This is the left half of a toy poodle's curly head skin, 200,000 a year. It is sewn to the right half along the middle plane, and to the body's coat round the neck opening, whose edge rises 15° toward the rear. From the middle of that opening, the eye sits 28 mm forward, 22.5 mm left and 28 mm up, facing 36° sideways and 8° up. The nose sits on the seam, 46.5 mm forward and 23 mm up, facing 18° up. Both have 3.5 mm stems and flat backs, 13.5 and 11.5 mm across, and must survive a 90 N pull. A barbed washer, 12.5 mm across, locks each stem behind the cloth. The ear is sewn on 36.5 mm left and 37 mm up, where the surface faces outward and 21° up. Inside are a hard skull, 57 mm long and 75 mm wide, centred 3 mm rearward and 35 mm up, and a muzzle filling 27 mm thick and 49 mm wide, centred 34 mm forward and 13 mm up.

A muzzle, a cheek and a skull in a single panel curve too strongly for flat cloth, so the fabric is shaped over a pad and then pierced. That leaves one seam along the middle of the head.

The cloth is 0.7 mm thick on average: its back follows the curls by only three quarters, which makes it about 1 mm on their crests and 0.4 mm in the hollows. The curls rise and sink by up to 1.2 mm, lie about 7 mm apart and run in all directions, so that no rows show. They die out within 4.5 mm of the neck's edge, which lets the seam to the body lie flat.

Eye and nose each get a smooth, flat seat of about 6 mm radius, blended into the curls over another 7 mm. The flat back and the washer then grip the cloth all round, which the 90 N pull depends on. The holes are 3.6 mm, close to the stems, so that little cloth can work its way out. The nose's hole lies on the seam, half in this panel. Under the ear the surface is pressed flat at the ear's own angle.

The model, in build123d:

```python
"""Head fur left. The nose points to -x, the dog's left to -y and up is +z; the middle of the neck opening lies at (-52, 0, 91).

The panel is shaped on the right, and mirrored to the left at the end.
"""

import functools
import math
from bisect import bisect
from itertools import accumulate
from typing import NamedTuple
from build123d import *

def sin(degrees):
    return math.sin(math.radians(degrees))


def cos(degrees):
    return math.cos(math.radians(degrees))


def aim(turn, rise):
    """The direction that lies so many degrees to the right of the nose, and so many above it."""
    return (-cos(turn) * cos(rise), sin(turn) * cos(rise), sin(rise))


CLOTH = 0.7
CURL_HEIGHT, CURL_PITCH, BACKING_CURL = 1.2, 7, 0.75
BLEND, LAND_EDGE, MESH = 3, 7, 1.65  # how softly lumps run together, and curls into a seat; the step between lofted points
CURL_FADE = 4.5
NAPE_Z = 91
NAPE_TILT = 15
EYE_AT = (-80, 22.5, 119)
EYE_TURN = 36
EYE_RISE = 8
NOSE_AT = (-98.5, 0, 114)
NOSE_RISE = 18
EAR_FLARE = 21
EAR_SEAT_AT = (-52, 36.5, 128)


class Pattern(NamedTuple):
    """A stuffed shape that is sewn from two panels, with the seam at y = 0."""
    lumps: tuple  # (centre, half sizes, fullness); a fullness of 2 is an ellipsoid
    hem: tuple | None = None  # the middle of an opening below
    collar: tuple | None = None  # and of one above
    tilt: float = 0  # the openings rise so many degrees toward the rear
    flats: tuple = ()  # where it is pressed flat: (point, normal)
    lands: tuple = ()  # seats for the eyes and the nose: (middle, normal, radius)
    sole: bool = False  # it stands on a sole that rolls on the floor
    reversible: bool = False  # alike front and rear, so that one panel serves for both sides


SOLE_R = 70
EAR_SEAT = (EAR_SEAT_AT, aim(90, EAR_FLARE))
HEAD = Pattern((((-52, 0, 124), (35, 43, 35), 2.4),  # skull
                ((-51, 0, 98), (33, 35, 18), 2.6),  # cheeks
                ((-81, 0, 106), (20, 26, 17), 2.7),  # muzzle
                ((-86, 0, 124), (8, 12, 9), 2.2)),  # bridge
               hem=(-52, 0, NAPE_Z), tilt=NAPE_TILT, flats=(EAR_SEAT,),
               lands=((EYE_AT, aim(EYE_TURN, EYE_RISE), 6), (NOSE_AT, aim(0, NOSE_RISE), 5.5)))
STEM_D = 3.5


def outside(pattern, x, y, z, curls=0):
    """How far a point lies outside the stuffed shape, with curls of that height."""
    x, y, weight = math.hypot(x, 1) if pattern.reversible else x, math.hypot(y, 1), 0
    for (cx, cy, cz), (a, b, c), n in pattern.lumps:
        size = (abs((x - cx) / a) ** n + abs((y - cy) / b) ** n + abs((z - cz) / c) ** n) ** (1 / n)
        weight += math.exp(-math.hypot(x - cx, y - cy, z - cz) * (1 - 1 / size) / BLEND)
    gap = -BLEND * math.log(weight) - (curls and curls * curl(x, y, z))
    sole = [math.hypot(x, z - SOLE_R) - SOLE_R + CLOTH / 2] if pattern.sole else []
    for height in sole + [sum((p - m) * n for p, m, n in zip((x, y, z), point, normal)) for point, normal in pattern.flats]:
        gap = max(gap, height) + max(4 - abs(gap - height), 0) ** 2 / 16
    for middle, normal, radius in pattern.lands:
        height = sum((p - m) * n for p, m, n in zip((x, y, z), middle, normal))
        share = min(max((radius + LAND_EDGE - math.dist((x, y, z), middle)) / LAND_EDGE, 0), 1)
        gap += (height - gap) * share * share * (3 - 2 * share)
    return gap


def curl(x, y, z, waves=11):
    """Height of the curls, from -1 to 1: waves of one pitch that run every way."""
    height = 0
    for k in range(waves):
        up = (k + 0.5) / waves
        across = math.sqrt(1 - up * up) * (x * math.cos(2.4 * k) + y * math.sin(2.4 * k))
        height += math.sin((across + 0.9 * up * z) * math.tau / CURL_PITCH + 1.3 * k * k)
    return math.tanh(height / 3.4)


def slope(pattern, point, curls=0, step=0.8):
    ahead, behind = ([outside(pattern, *(p + way * step * (i == k) for i, p in enumerate(point)), curls) for k in range(3)] for way in (1, -1))
    return Vector(*(a - b for a, b in zip(ahead, behind))).normalized()


def evenly(line, count):
    """Points at even steps along a line of points."""
    run = [0, *accumulate(math.dist(a, b) + 1e-9 for a, b in zip(line, line[1:]))]
    spots = [(min(bisect(run, s := run[-1] * k / (count - 1)), len(line) - 1), s) for k in range(count)]
    return [tuple(a + (b - a) * (s - run[i - 1]) / (run[i] - run[i - 1]) for a, b in zip(line[i - 1], line[i])) for i, s in spots]


def settled(pattern, point):
    """The nearest point on the stuffed shape."""
    return tuple(Vector(point) - slope(pattern, point) * outside(pattern, *point))


@functools.cache
def net(pattern, count=51):
    """An even net of points on the +y half of a stuffed shape. Its rows run from seam to seam; at a closed end they shrink to a point."""
    centre, reach, _ = pattern.lumps[0]
    rows = []
    for level in (2 * k / (count - 1) - 1 for k in range(count)):
        opening = pattern.collar if level > 0 else pattern.hem
        x, _, z = (c + (o - c) * abs(level) for c, o in zip(centre, opening or centre))
        rise = 0 if opening else 90 * level
        rows.append([])
        for turn in (180 * k / (count - 1) for k in range(count)):
            way = Vector(*(r * w for r, w in zip(reach, aim(turn, rise)))).rotate(Axis.Y, -pattern.tilt)
            near, far = 0, 2.2
            for _ in range(15):
                point = tuple(p + w * (near + far) / 2 for p, w in zip((x, 0, z), way))
                near, far = ((near + far) / 2, far) if outside(pattern, *point) < 0 else (near, (near + far) / 2)
            rows[-1].append(point)
    for _ in range(8):
        rows = [evenly(row, count) for row in zip(*(evenly(column, count) for column in zip(*rows)))]
        for i, j in [(i, j) for i in range(1, count - 1) for j in range(1, count - 1)]:
            rows[i][j] = tuple(sum(c) / 4 for c in zip(rows[i - 1][j], rows[i + 1][j], rows[i][j - 1], rows[i][j + 1]))
        rows[1:-1] = [[settled(pattern, point) for point in row] for row in rows[1:-1]]
    for _ in range(2):
        longest = max(sum(map(math.dist, row, row[1:])) for row in rows)
        rows = list(zip(*(evenly(row, round(longest / MESH)) for row in rows)))
    return rows


@functools.cache
def pile(pattern):
    """At each point of the net: the point, its step onto the shape, the curl that rises there, and the curl's normal. Curls die out at both ends."""
    def tuft(point, *ends):
        height = CURL_HEIGHT * min(1, min(math.dist(point, end) for end in ends) / CURL_FADE) ** 2
        normal, plain = slope(pattern, point), outside(pattern, *point)
        return Vector(point), normal * -plain, normal * (plain - outside(pattern, *point, height)), slope(pattern, point, height * BACKING_CURL)
    rows = net(pattern)
    return [[tuft(*points) for points in zip(row, rows[0], rows[-1])] for row in rows]


def cloth_face(pattern, curls, offset, allowance=0):
    """A face of the cloth, so far from its middle and with that share of the curls. Its hems are cut flat, so far beyond the pattern's."""
    up = Vector(-sin(pattern.tilt), 0, cos(pattern.tilt))

    def lifted(point, step, rise, normal):
        shift = step + rise * curls + normal * offset
        at_hem = max([0, *(1 - abs(up.dot(point - Vector(end))) / CURL_FADE for end in (pattern.hem, pattern.collar) if end)])
        upward = up - normal * up.dot(normal)
        return point + shift - upward * (at_hem ** 2 * up.dot(shift) / max(up.dot(upward), 0.1))

    def run_out(inner, end):
        """Close, straight rows, which keep the loft from flaring at its end."""
        if (end[0] - end[-1]).length > 0.01:
            end = [b + (b - a) * (allowance / abs(up.dot(b - a))) for a, b in zip(inner, end)]
        return [[a + (b - a) * (k / 8) for a, b in zip(inner, end)] for k in range(1, 9)]

    def section(row):
        if (row[0] - row[-1]).length < 0.01:
            return Vertex(row[0])
        return Wire([Edge.make_spline(row, [row[1] - row[0], row[-1] - row[-2]], parameters=list(range(len(row))), scale=False)])
    first, *rows, last = [[lifted(*tuft) for tuft in row] for row in pile(pattern)]
    return Shell.make_loft([section(row) for row in (*reversed(run_out(rows[0], first)), *rows, *run_out(rows[-1], last))]).face()


@functools.cache
def panel(pattern):
    """The panel of fur cloth on the +y side."""
    face, backing = cloth_face(pattern, 1, CLOTH / 2), cloth_face(pattern, BACKING_CURL, -CLOTH / 2)
    rims = [Face.make_surface_from_curves(a, b) for a, b in zip(face.edges(), backing.edges()) if a.length > 0.01]
    return Solid(Shell([face, backing, *rims])).fix()


HEAD_HOLES = tuple((middle, normal, STEM_D + 0.1) for middle, normal, _ in HEAD.lands)
pattern = HEAD
side = -1
holes = HEAD_HOLES

with BuildPart() as cloth:
    add(panel(pattern))
    for middle, way, d in holes:
        with Locations(Plane(middle, z_dir=way)):
            Cylinder(d / 2, d + 4, mode=Mode.SUBTRACT)
    if side < 0:
        mirror(about=Plane.XZ, mode=Mode.REPLACE)

result = cloth.part
```
